Six plastic blades of a small wind turbine are held on the shaft by this part. Axial positions are in mm from the blades' seat plane.

- Blade roots: every 60 degrees, round-nosed wedges from radius 25, 24 wide at 36, widening 10 degrees a side. Each has two tapered sockets, 16 across and 4.5 deep, at radii 36 and 56.5, with an M6 bolt through each, tightened to 4 N m, and a 6.2 notch at radius 46, 15 off centre toward the trailing edge; seen from ahead, the rotor turns clockwise. From radius 59 the sides sweep out, in blends of radius 8, into the blade at radius 70.
- Shaft: 16.95, M16 end. Its lock nut, 24 across flats, seats on the plane, turns with this part and is tightened to 50 N m. A loose ring is clamped 19 behind.
- Nose cone: clips on; skirt 132.6 inside, six windows 8.4 wide midway between blades, 14.5 to 21.4 behind. Six webs, also midway, rest on this part's rim 5 ahead.
- A fixed cover begins 23 behind.
- Per blade: 1,250 N outward, acting 27 ahead; 72 N storm thrust at radius 280. Braking 18.5 N m.
- Outdoors; 20,000 a year.

Six blade seats, their pegs, the nut pockets and the cone's clips would be long work to machine. Die cast in A380 they come out of one tool, and only the bore, the clamped faces and the bolt holes are cut.

Each seat is a wedge 5 mm deep with 0.2 mm of play, but the bolts draw the blade down on two tapered pegs until none is left. The pegs also keep the bolts out of shear: they take the blade's pull at 1,250 / (2 × 167 mm²) = 4 MPa. As it acts 27 mm ahead, the pull also tips the root about the hub's rim with 1,250 × 0.027 = 34 N m. That puts at most 34 / 0.030 = 1.1 kN on the inner bolt, which is clamped with 4 / (0.2 × 0.006) = 3.3 kN. A 5 mm key in one wall keeps out a blade turned back to front.

Hexagon pockets hold the M6 nuts from behind and the shaft nut in front, so wind and brake torque reach the nut directly. That nut clamps with 50 / (0.2 × 0.016) = 15.6 kN, so both faces are cut to bare metal; paint would creep.

Six barbs on the rim stand 2 mm into the cone's windows.

The model, in CadQuery:

```python
"""Hub."""

import math
import cadquery as cq

BLADES = 6
EDGE = 0.5  # chamfer on turned edges
LEAD_ANGLE = 30
CAST_STOCK, BORE_STOCK, CAST_BLEND = 0.5, 0.3, 1  # on the die castings' machined faces, at the mouths of their bores, and in their inside corners
CAST_DRAFT = 1.5
SHAFT_BEARING = (17, 24.4, 40, 12, 32.8, 0.6)  # the 6203 bearing on the same shaft: bore, which the hub shares, inner ring, outside, width, seal, corner
SPACER_D = 23
ROOT_FROM = 25
ROOT_TO = 71
ROOT_W = 20
ROOT_FLARE = 10
ROOT_NOSE = 10
BLADE_BOLT_R = (36, 56.5)
BOLT_HOLE = 6.6
PEG_D, PEG_H = 16, 4.5  # the bolts draw each blade home on two tapered pegs, without play: these space the blades and take their pull off the bolts
SEAT_KEY_AT, SEAT_KEY_D = (46, -15), 5  # a key in one wall of the seat keeps a blade from going in back to front
HUB_R, HUB_DEPTH, HUB_WALL, SEAT_DEPTH, SEAT_WALL, SEAT_PLAY = 66, 21, 3.5, 5, 3, 0.2
POCKET_DRAFT, SEAT_BLEND, SEAT_MOUTH_W = 3, 0.6, 47  # a seat flares at the rim for the root's blends
HUB_RIM, HUB_POCKET_R, HUB_WINDOW_R = 2.5, 62.2, (40, 59.5)
HUB_BOSS_Z, BLADE_NUT_Z, HUB_RIB_Z = 19, 14, 18.5
BLADE_TRAP_AF, SHAFT_TRAP_AF, SHAFT_TRAP_H = 10.8, 25.4, 9  # the hexagon pockets that hold the lock nuts, at their mouths
NUT_PAD_D, NUT_PAD_H = 22.4, 0.5  # the shaft nut's pad and the boss are faced after coating, so that the nut clamps bare metal
HUB_BORE, HUB_BOSS_D, NUT_BOSS_R = SHAFT_BEARING[0], 25, 7.5
CONE_WALL = 2.2
CONE_R = 68.5
BARB = 2
BARB_W = 8
BARB_Z = 15


def tan(degrees):
    return math.tan(math.radians(degrees))


def outline(points):
    return cq.Wire.makePolygon([cq.Vector(*point) for point in points], close=True)


def plate(points):
    return cq.Face.makeFromWires(outline(points))


def disc(radius, x=0, y=0):
    return cq.Face.makeFromWires(cq.Wire.makeCircle(radius, cq.Vector(x, y, 0), cq.Vector(0, 0, 1)))


def around(shapes, start=0):
    """Copies of the shapes about Z, one set for each blade."""
    return [shape.rotate(cq.Vector(0, 0, 0), cq.Vector(0, 0, 1), start + i * 360 / BLADES) for shape in shapes for i in range(BLADES)]


def turned(points):
    """Revolves an outline of (radius, z) or (radius, z, corner radius) about Z."""
    face = plate([(r, 0, z) for r, z, *_ in points])
    for r, z, radius in (p for p in points if len(p) > 2):
        corner = min(face.Vertices(), key=lambda v: (v.Center() - cq.Vector(r, 0, z)).Length)
        face = face.fillet2D(radius, [corner])
    return cq.Workplane(obj=face).revolve(360, (0, 0, 0), (0, 0, 1))


def stud(radius, height, blend):
    """The outline of a drafted stud that stands on z = 0 with a rounded foot."""
    foot, sunk = radius + 1.2 * blend, -math.copysign(blend, height)
    return [(0, sunk), (foot, sunk), (foot, 0), (radius, 0, blend), (radius - abs(height) * tan(POCKET_DRAFT), height), (0, height)]


def sharp(face):
    """The corners of a face at which its outline kinks."""
    ends, corners = [(edge.positionAt(end), edge.tangentAt(end)) for edge in face.Edges() for end in (0, 1)], []
    for corner in face.Vertices():
        a, b = (way for place, way in ends if (place - corner.Center()).Length < 1e-4)
        if a.cross(b).Length > 0.05:
            corners.append(corner)
    return corners


def rounded(face, radius):
    return face.fillet2D(radius, sharp(face))


def root_plan(grow, to, mouth=()):
    """The wedge of a blade's root, or of its seat, whose sides may go on to the corners of a mouth."""
    near, start = ROOT_W / 2 + grow, ROOT_FROM - grow
    far = near + (to - start) * tan(ROOT_FLARE)
    side = [(start, near), (to, far), *mouth]
    face = plate([(x, -y) for x, y in side] + side[::-1])
    return face.fillet2D(ROOT_NOSE + grow, [v for v in face.Vertices() if v.Center().x < start + 0.01])


def pocket(face, z, depth, blend, draft=POCKET_DRAFT):
    """The steel that cores a pocket from its mouth at z: drafted, and rounded at the floor."""
    if depth > 0:
        steel = cq.Workplane(obj=face).extrude(depth, taper=draft)
    else:
        mouth = face.outerWire()
        floor = mouth.offset2D(depth * tan(draft), "intersection")[0].moved(cq.Location(cq.Vector(0, 0, depth)))
        steel = cq.Workplane(obj=cq.Solid.makeLoft([mouth, floor], True))
    return steel.faces(">Z" if depth > 0 else "<Z").edges().fillet(blend).translate((0, 0, z))


def hexagon(flats, corner):
    radius = flats / 2 / math.cos(math.radians(30))
    angles = [math.radians(30 + 60 * i) for i in range(6)]
    face = plate([(radius * math.cos(a), radius * math.sin(a)) for a in angles])
    return face.fillet2D(corner, face.Vertices())


def blade_seat():
    """The steel that forms a blade's seat in the hub, round its two pegs and its key."""
    lean = SEAT_DEPTH * tan(POCKET_DRAFT)
    grow, peg = SEAT_PLAY + lean, turned(stud(PEG_D / 2, -PEG_H, SEAT_BLEND))
    apex = ROOT_TO - SEAT_MOUTH_W / 2 / tan(LEAD_ANGLE)
    # the mouth's sides leave the wedge's here
    flare = (ROOT_W / 2 + grow - (ROOT_FROM - grow) * tan(ROOT_FLARE) + apex * tan(LEAD_ANGLE)) / (tan(LEAD_ANGLE) - tan(ROOT_FLARE))
    wedge = root_plan(grow, flare, [(ROOT_TO, SEAT_MOUTH_W / 2)])
    mouth = wedge.cut(disc(SEAT_KEY_D / 2 - lean, *SEAT_KEY_AT)).Faces()[0]
    seat = pocket(rounded(mouth, CAST_BLEND), -SEAT_DEPTH, SEAT_DEPTH, SEAT_BLEND)
    for radius in BLADE_BOLT_R:
        seat = seat.cut(peg.translate((radius, 0, 0)))
    return seat


def hub_casting():
    """A ribbed drum: seats, pegs and the shaft nut's collar on its face, the blade nuts' bosses behind. Its holes are left out."""
    seat_wall, seat_foot = (root_plan(grow, HUB_R + SEAT_DEPTH) for grow in (SEAT_WALL, SEAT_WALL + 2 * CAST_BLEND))
    collar = SHAFT_TRAP_AF / 2 + HUB_WALL + CAST_BLEND

    rib = plate([(0, -SEAT_WALL / 2), (HUB_R, -SEAT_WALL / 2), (HUB_R, SEAT_WALL / 2), (0, SEAT_WALL / 2)])
    inner_boss = disc(NUT_BOSS_R, BLADE_BOLT_R[0])
    slot = cq.Workplane("XY").center(BLADE_BOLT_R[1] + NUT_BOSS_R, 0).slot2D(4 * NUT_BOSS_R, 2 * NUT_BOSS_R)
    outer_boss = cq.Face.makeFromWires(slot.val())  # the outer bosses run into the rim
    bays = disc(HUB_POCKET_R).cut(disc(HUB_BOSS_D / 2), *around([rib, inner_boss, outer_boss])).Faces()
    dish = disc(HUB_POCKET_R).cut(*around([seat_wall])).Faces()[0]
    windows = disc(HUB_WINDOW_R[1]).cut(disc(HUB_WINDOW_R[0]), *around([seat_foot])).Faces()

    bay = pocket(rounded(bays[0], 2 * CAST_BLEND), HUB_RIB_Z, HUB_WALL - HUB_RIB_Z, CAST_BLEND, 2)
    face = pocket(rounded(dish, 3 * CAST_BLEND), -SEAT_DEPTH, SEAT_DEPTH, CAST_BLEND)
    blade_trap = pocket(hexagon(BLADE_TRAP_AF, CAST_BLEND), HUB_RIB_Z, BLADE_NUT_Z - HUB_RIB_Z, SEAT_BLEND)  # ISO 7040 M6
    shaft_trap = pocket(hexagon(SHAFT_TRAP_AF, 2 * SEAT_BLEND), -SHAFT_TRAP_H, SHAFT_TRAP_H + NUT_PAD_H, SEAT_BLEND)  # ISO 7040 M16

    sections = []
    for z, reach in ((BARB_Z, HUB_R - EDGE), (HUB_DEPTH, CONE_R - CONE_WALL + BARB)):
        half = BARB_W / 2 - (HUB_DEPTH - z) * tan(POCKET_DRAFT)
        sections.append(outline([(HUB_R - 1, -half, z), (reach, -half, z), (reach, half, z), (HUB_R - 1, half, z)]))
    barb = cq.Solid.makeLoft(sections, True)

    rim = HUB_R - HUB_RIM
    drum = turned([(0, -SEAT_DEPTH), (HUB_R - (HUB_DEPTH + SEAT_DEPTH) * tan(CAST_DRAFT), -SEAT_DEPTH, CAST_BLEND), (HUB_R, HUB_DEPTH), (rim, HUB_DEPTH),
                   (rim - (HUB_DEPTH - HUB_RIB_Z) * tan(POCKET_DRAFT), HUB_RIB_Z, CAST_BLEND), (0, HUB_RIB_Z)])
    nut_pad = turned([(0, -CAST_STOCK), (NUT_PAD_D / 2, -CAST_STOCK), (NUT_PAD_D / 2 + BORE_STOCK, NUT_PAD_H), (0, NUT_PAD_H)])
    boss = turned(stud(SPACER_D / 2, HUB_BOSS_Z + CAST_STOCK - HUB_RIB_Z, SEAT_BLEND)).translate((0, 0, HUB_RIB_Z))
    part = (
        drum.cut(face)
        .union(turned(stud(collar, -SHAFT_TRAP_H, CAST_BLEND)))
        .cut(shaft_trap)
        .union(nut_pad)
        .union(boss)
    )

    openings = []
    for window in windows:
        openings += cq.Workplane(obj=rounded(window, 2 * CAST_BLEND)).extrude(HUB_WALL + EDGE, taper=POCKET_DRAFT).solids().vals()
    backs = bay.solids().vals()
    for radius in BLADE_BOLT_R:
        backs += blade_trap.translate((radius, 0, 0)).solids().vals()
    return (
        part.cut(cq.Compound.makeCompound(openings))
        .cut(cq.Compound.makeCompound(around(blade_seat().solids().vals())))
        .cut(cq.Compound.makeCompound(around(backs)))
        .union(cq.Compound.makeCompound(around([barb], 180 / BLADES)))
    )


part = hub_casting().copyWorkplane(cq.Workplane("XY", origin=(0, 0, HUB_DEPTH)))
for radius in BLADE_BOLT_R:
    part = part.polarArray(radius, 0, 360, BLADES).hole(BOLT_HOLE)

result = (
    part.cut(cq.Workplane("XY").circle(NUT_PAD_D / 2 + BORE_STOCK).extrude(-CAST_STOCK))
    .cut(cq.Workplane("XY", origin=(0, 0, HUB_BOSS_Z)).circle(HUB_BOSS_D / 2).extrude(2 * CAST_STOCK))
    .copyWorkplane(cq.Workplane("XY", origin=(0, 0, HUB_BOSS_Z)))
    .pushPoints([(0, 0)])
    .cskHole(HUB_BORE, HUB_BORE + 2 * EDGE, 90, HUB_DEPTH)
)
```
